Each side of a tracked harvester carries its own diesel supply of at least 7 litres on a flat board, 50 tanks a year. Take the middle of the tank's footprint as datum, x lengthwise. Cleats on the board leave 109 mm across. A steel strap, 20 mm wide and 2 mm thick, runs lengthwise over the tank with its middle 31 mm to one side of the datum; its legs stand 570.6 mm apart and its top bears 150 mm above the board. The filler takes an M40 x 3 screw cap, 48 mm across, whose skirt reaches 12 mm down from the neck's top; both must clear the strap. A bought pick-up snaps into a 14 mm hole and hangs a tube to the floor; it has to find fuel on slopes of 24° either way. Sun, shaking and knocks from branches are normal.

Fifty hollow tanks a year suit rotational moulding in HDPE. It resists diesel, needs no seams, and its simple two-part mould costs far less than one for blow moulding.

The body is 560 × 107 × 147 mm with 4 mm walls, and holds about 7.4 litres. Four shallow grooves along each side stiffen the flat walls. They open sideways, the way the mould parts, so they release freely. Outer edges are rounded to 12 mm so that the powder flows into them.

The body has room to grow in its place. Rotational moulding holds about 1%, so a tank may come out 5.6 mm too long, and 40 °C of warming in the sun adds 3.4 mm; the strap's legs leave 10.6 mm. Across, 1.7 mm of growth meets 2 mm between the cleats, and upward, 2.4 mm meets 3 mm under the strap. A body of 570 × 108 × 150 mm would hold 0.4 litres more, but jam: it would have only 0.6 mm lengthwise, 1 mm across and no room at all upward. Foam rubber fills whatever gap is left under the strap and at its legs. The pick-up's designer is asked to make its tube 3 mm shorter to suit this height, or its mouth would hang only 2 mm off the floor. The model below shows neither strap nor tube.

The neck stands at x = 235 on the parting line, 21 mm high. Its 40 mm outside leaves 1 mm to a strap whose middle is 31 mm off the datum. That is too little, as the body can shift 1.5 mm between the cleats, and the steel edge would chafe the neck. The strap's designer is asked to move the strap, with its bolt holes, to 34 mm off the datum, which leaves 2.5 mm at worst. The cap's skirt ends 4 mm above the strap; an 18 mm neck would leave it 1 mm. The neck is moulded closed, then drilled to 25 mm. The 14 mm pick-up hole is drilled at the very middle, where the fuel's depth changes least as the tank tilts either way. On 24° the last 1.8 litres or so still can't be drawn.

The part in CadQuery (millimetres):

```python
"""Fuel tank. Ribbed saddle tank of 7.4 litres with a screw neck, M40 x 3; it is tapped from above, at its middle."""

import math
import cadquery as cq

SIDES = (-1, 1)

FUEL_TANK = (305, 865, 307.5, 414.5, 147)  # rear, front, inner face, outer face, height; strap and cleats leave it room to grow
FUEL_WALL, FUEL_NECK, FUEL_NECK_D, FUEL_NECK_HEIGHT = 4, (235, 0), 40, 21


def fuel_tank_body(inset):
    """A saddle tank as a solid, so far inside its skin, with its neck, and four grooves along each side."""
    length, half, height = (FUEL_TANK[1] - FUEL_TANK[0]) / 2, (FUEL_TANK[3] - FUEL_TANK[2]) / 2, FUEL_TANK[4]
    reach, radius = length - 25 + inset, 10 + inset
    r = radius - 0.5
    bend = r * math.sqrt(0.5)
    groove = (
        cq.Workplane("XY")
        .moveTo(-reach, 0)
        .lineTo(reach, 0)
        .lineTo(reach, 0.5)
        .threePointArc((reach - r + bend, 0.5 + bend), (reach - r, radius))
        .lineTo(r - reach, radius)
        .threePointArc((r - reach - bend, 0.5 + bend), (-reach, 0.5))
        .close()
        .revolve(360, (0, 0, 0), (1, 0, 0))
    )
    tank = (
        cq.Workplane("XY")
        .box(2 * (length - inset), 2 * (half - inset), height - 2 * inset)
        .translate((0, 0, height / 2))
        .edges()
        .fillet(12 - inset)
    )
    for t in SIDES:
        side = groove.rotate((0, 0, 0), (1, 0, 0), 90 - 90 * t)
        for z in (30, 60, 90, 120):
            tank = tank.cut(side.translate((0, t * (half + 7), z)))
    neck = (
        cq.Workplane("XY", origin=(*FUEL_NECK, height - 20))
        .circle(FUEL_NECK_D / 2 - inset)
        .extrude(20 + FUEL_NECK_HEIGHT - inset)
    )
    return (
        tank.union(neck)
        .edges(cq.selectors.NearestToPointSelector((*FUEL_NECK, height - inset)))
        .fillet(1 + inset)
    )


neck_bore = cq.Workplane("XY", origin=(*FUEL_NECK, FUEL_TANK[4])).circle(25 / 2).extrude(FUEL_NECK_HEIGHT)
tapping = cq.Workplane("XY", origin=(0, 0, FUEL_TANK[4] - 10)).circle(14 / 2).extrude(10)

result = fuel_tank_body(0).cut(fuel_tank_body(FUEL_WALL)).cut(neck_bore).cut(tapping)
```
